The head of a waiter robot, about 1 kg, needs a support that rises from the shoulders. Its foot is welded to a level steel bar 25 mm in diameter that runs from side to side; take the bar's axis as datum. The head ends below in a round spigot, 20.6 mm in diameter and 40 mm long, under a 50 mm flange whose lower face must rest 101 mm above the datum. An M5 screw from behind, 93 mm above the datum, enters the spigot. Cables pass upright 33 mm to the left and right, with plugs up to 15 mm across. From 92 to 100 mm above the datum a collar plate surrounds the support in front and at the sides, with a round-ended slot 25.8 mm wide that is open behind. A guest may push the head with 60 N at 215 mm above the datum. Make 200 a year for dry indoor use.

A piece of seamless drawn 25 x 2 steel tube does the whole job (the inner seam of a welded one could jam the spigot): its 21 mm bore takes the spigot with 0.4 mm of play, its end carries the flange, and it welds to the bar. At 12.5 mm radius it stays well inside the cables. The collar plate's slot leaves it only 0.4 mm on each side, so a jig holds it upright for the weld. The weld can still pull it over by more than that as it cools, so each post is checked cold and bent true.

It is sawn 92.5 mm long and its foot is coped with a 25 mm core drill. The foot starts 8.5 mm above the bar's axis, so the cope is 4 mm deep. It seats the left and right of the tube on the bar; the front and back of the end stay square and stand clear.

The push gives about 60 N x 0.2 m = 12 N m at the foot. The full tube's section modulus is 770 mm³, which makes 16 MPa. At the cope only part of the ring touches, so the stress is higher there, but the start is low.

One 5.5 mm hole in the rear wall, 8 mm below the top, passes the M5 screw. The front wall stays whole.

The part in CadQuery (millimetres):

```python
"""Neck post, upright. Its z = 0 is the foot's square end, 8.5 mm above the bar's axis, and +y is the rear; the constants named _Z are heights above the floor."""

import cadquery as cq

HEAD_Z = 1349
BAR_D = 25
SHOULDER_Z = 1235
NECK_POST_D, NECK_POST_WALL, NECK_POST_Z = 25, 2, SHOULDER_Z + 8.5  # its foot is coped to the bar
HEAD_FLOOR_T = 5
SPIGOT_FLANGE = (50, 8)
SPIGOT_Z = HEAD_Z - HEAD_FLOOR_T - SPIGOT_FLANGE[1]
NECK_POST_L = SPIGOT_Z - NECK_POST_Z
NECK_SCREW_Z = 1328
FAR = 2000

screw_hole = (
    cq.Workplane("XZ", origin=(0, NECK_POST_D / 2, NECK_POST_L + NECK_SCREW_Z - SPIGOT_Z))
    .circle(5.5 / 2)
    .extrude(10, both=True)
)
bar = (
    cq.Workplane("YZ", origin=(0, 0, SHOULDER_Z - NECK_POST_Z))
    .circle(BAR_D / 2)
    .extrude(FAR / 2, both=True)
)

post = (
    cq.Workplane("XY")
    .circle(NECK_POST_D / 2)
    .circle(NECK_POST_D / 2 - NECK_POST_WALL)
    .extrude(NECK_POST_L)
    .cut(screw_hole)
    .cut(bar)
)

result = post
```
